The screw that holds a pump's wheel on its shaft needs something to press on the hub. The hub has a round recess, 43 mm across and 8 mm deep; its floor is zero. In the floor opens the 31.75 mm bore, with a 6.35 mm wide keyway that reaches 18.9 mm from the axis. The shaft's end lies 6.65 mm below the floor and must not be touched, or the hub won't be clamped.

The screw is 1/2-13, with a lock washer 22.1 mm across, and pulls with about 15 kN. Fresh water with grit flows past at 3,500 rpm. Bore and keyway are filled with sealant, in which the washer and screw are set too, and should be closed off from the water. We fit one per pump, 500 a year.

The washer must cover the keyway, whose corners lie √(18.9² + 3.2²) = 19.2 mm from the axis, so its radius has to exceed that. At 42 mm diameter it does, even inside its chamfer, and it still drops into the 43 mm recess, with 0.5 mm to spare all round. The screw centres it, with 0.15 mm of play all round in the 13 mm hole.

It sits in the water next to a stainless screw, so it is 316 stainless too, turned from bar with both faces flat. Inside its edge chamfer it bears on about 500 mm² of hub, and 15,000/500 gives 30 MPa, which is easy for a cast hub.

The flange is 6 mm thick and stays below the recess's rim. The screw pulls in the middle, where the washer bridges the open bore, so a 30.5 mm spigot reaches 5.5 mm into the bore and makes that part 11.5 mm thick. It ends 1.15 mm short of the shaft. The 13 mm hole clears the screw.

CAD program (CadQuery, mm):

```python
"""Impeller washer, drawn with Z pointing into the hub's bore.

The lock washer's seat is at z = 0; the recess's floor, the brief's zero, is at z = 6.
"""

import cadquery as cq

WASHER, WASHER_SPIGOT_D, WASHER_SPIGOT_L = (13, 42, 6, 0.6), 30.5, 5.5

bore, diameter, thick, edge = WASHER

washer = (
    cq.Workplane("XY")
    .circle(diameter / 2)
    .extrude(thick)
    .edges("%CIRCLE")
    .chamfer(edge)
    .faces(">Z")
    .workplane()
    .circle(WASHER_SPIGOT_D / 2)
    .extrude(WASHER_SPIGOT_L)
    .faces(">Z")
    .edges()
    .chamfer(edge)
    .faces(">Z")
    .workplane()
    .hole(bore)
    .edges(cq.selectors.RadiusNthSelector(0))
    .chamfer(edge)
)

result = washer
```
